The bridge of our gantry is bolted together from three welded frames. Where the lower one meets the other two, an end flange faces a tapped seat, and after welding the gap between them is never quite the same. Please design the packing.

Both faces are 120 × 132 mm with 8 mm corners. Four M12 bolts pass through 13.5 mm holes in the flange into the seat, at ±32 and ±50 mm from the middle. The nominal gap is 4 mm. The flange may sit off centre by what its holes allow.

The packing goes in from the side before the bolts do, and stays there outdoors for the machine's life. It must pass the bolts' clamping force without letting the flange bend. There are four such joints to a machine, 160 a year.

Loose washers at the bolts would leave the flange hollow between them, so the packing covers the whole face: 120 × 132 mm with 8 mm corners. It is laser-cut from S235 and zinc plated, since paint would creep under the bolts' pressure and the joint would loosen.

It is 4 mm thick, the nominal gap. The same cutting file serves for other thicknesses when a joint measures differently.

The holes are 15.5 mm, 2 mm larger than the flange's. The plate can then lie a little out of line and still not catch the bolts on their way into the seat. I keep closed holes and not open slots: the plate goes in before the bolts, and afterwards it cannot work its way out.

The model, in CadQuery:

```python
"""Seat shim."""

import cadquery as cq


def four(a, b):
    return [(-a, -b), (a, -b), (a, b), (-a, b)]


CLEAR = {3: 3.4, 4: 4.5, 5: 5.5, 6: 6.6, 8: 9, 10: 11, 12: 13.5, 14: 15.5, 16: 17.5}
SHIM_T = 2  # half the nominal gap at this joint
FLANGE = (120, 132)
FLANGE_BOLTS = four(32, 50)
SEAT_SHIM_T = 2 * SHIM_T


shim = (
    cq.Workplane("XY")
    .rect(*FLANGE)
    .extrude(SEAT_SHIM_T)
    .edges("|Z")
    .fillet(8)
    .cut(
        cq.Workplane("XY")
        .pushPoints(FLANGE_BOLTS)
        .circle(CLEAR[14] / 2)
        .extrude(SEAT_SHIM_T)
    )
)

result = shim
```
